- The soft core of the seat cushion on an open-air walking chair, for one rider of up to 110 kg.
- Below it lies a plywood board, 349.6 mm from back to front and 457.6 mm wide, to which it is glued. The board's top is 550 mm above the ground.
- A leather cover, 1.2 mm thick, is stretched over foam and board and must lie without wrinkles or sharp corners.
- The finished seat may be 700 mm above the ground at most.
- The rider sits down from a standing position at the front edge, and must not slide forward when the chair rocks by a few degrees.
- The walk is slow but not smooth.
- One a year.

With one cushion a year there is no mould to foam it in, so it is contoured from a block on the router, in the board's own plan size.

The rider's 1,080 N spread over 0.16 m² are only 6.8 kPa, but a jolt or a landing on the front edge is worse, so the foam is about 82 mm thick at its highest. With the cover that puts the seat at 633 mm, well under the limit.

The top rises from the back to this crest, a little ahead of half way, at about 7 degrees. The rider therefore leans into the backrest and doesn't slide forward when the chair rocks. Over the last 44 mm the front falls away steeply, which relieves the thighs and helps in sitting down.

All upper edges and corners are rounded to 22.8 mm, so that the leather, 1.2 mm thick, pulls tight over them at an even 24.

CAD program (CadQuery, mm):

```python
"""Seat foam. x runs forward from the back of the cover, and z up from the board's underside, 538 mm above the ground; the foam begins on the board's top, at z = 12."""

import cadquery as cq

HIDE_T = 1.2
BOARD_T = 12
SEAT_PAD = ([(0, 0), (352, 0), (352, 58), (308, 92), (190, 95), (0, 72)], 460, 24)


def pad_body(pad, inset, start):
    """A cushion's shape, so far inside its hide's outer face, from that height up."""
    profile, width, radius = pad
    above = cq.Workplane("XY", origin=(0, 0, start)).rect(2 * width, 2 * width).extrude(width)
    return (
        cq.Workplane("XZ")
        .polyline([(x, z or -2 * radius) for x, z in profile])
        .close()
        .offset2D(-inset, "intersection")
        .extrude(width / 2 - inset, both=True)
        .edges("not <Z")
        .fillet(radius - inset)
        .intersect(above)
    )


pad = SEAT_PAD

result = pad_body(pad, HIDE_T, BOARD_T)
```
